Battery contacts stand on a circuit board inside a case and reach out through an opening in its shell. Rain can collect round them when the battery is off. This part closes the gap between contact block and shell.

- Datum: a shoulder on the block, facing outward, 28 x 8 mm.
- Above the shoulder the block is 26 x 6 mm with 1 mm corner radii.
- The shell's opening is 28.4 x 8.4 mm with 2.2 mm corner radii, concentric with the block. It is straight from the shoulder's level to the shell's outer face, 3.2 mm above.
- Below that level the opening widens by 0.5 mm a side over 1 mm.
- The block, with the seal already on it, is pushed blind into the opening during assembly.
- The part may not stand above the shell's outer face, where the battery lands.
- IP54, outdoors.
- Needed: 2,000 a year.

Block and shell leave a gap of 1.2 mm all round. A silicone ring with a 1.5 mm wall fills it with 20 per cent squeeze, enough to seal and still soft enough to push in by hand. Silicone keeps its spring in cold and sun.

The hole is 25.8 x 5.8 mm, 0.1 mm a side under the block, so the ring grips and stays on while the case is closed. The outside is 28.8 x 8.8 mm.

Since the ring enters the shell blind, its leading outer edge has a 0.5 mm chamfer. With the ring on its block, the nose is then 0.2 mm a side smaller than the opening and finds its way in before the squeeze begins. The shoulder pushes from behind, so the ring cannot roll back.

It is 2.4 mm high, because silicone keeps its volume: squeezed into the 1.2 mm gap, its section of 3.5 mm² grows to about 2.9 mm high and ends 0.3 mm below the shell's face. A ring 3 mm high would end 0.2 mm below the face unsqueezed, but squeezed it would grow to about 3.65 mm and stand some 0.45 mm above the face, in the battery's way. A plain two-part rubber mould forms it.

CAD program (FreeCAD, mm):

```python
"""Contact seal. It stands on the contact block's shoulder, and its tapered nose leads it into the shell."""

import FreeCAD as App
import Part
from FreeCAD import Vector

CONTACT = (26, 6)
CONTACT_SEAL = (1.5, 1.2, 2.4)  # wall, the gap it is squeezed into, and height, which grows to 2.9 in that gap
SEAL_LEAD_IN = (0.5, 1)


def rounded(width, height, radius, depth):
    box = Part.makeBox(width, height, depth, Vector(-width / 2, -height / 2, 0))
    corners = [e for e in box.Edges if abs(e.CenterOfMass.z - depth / 2) < 0.001]
    return box.makeFillet(radius, corners)


def round_contact(more, depth):
    return rounded(CONTACT[0] + 2 * more, CONTACT[1] + 2 * more, 1 + more, depth)


seal = round_contact(CONTACT_SEAL[0] - 0.1, CONTACT_SEAL[2])
top_edges = [e for e in seal.Edges if e.CenterOfMass.z > CONTACT_SEAL[2] - 0.001]
seal = seal.makeChamfer(SEAL_LEAD_IN[0], top_edges)
seal = seal.cut(round_contact(-0.1, CONTACT_SEAL[2]))

result = seal
Part.show(result)
```
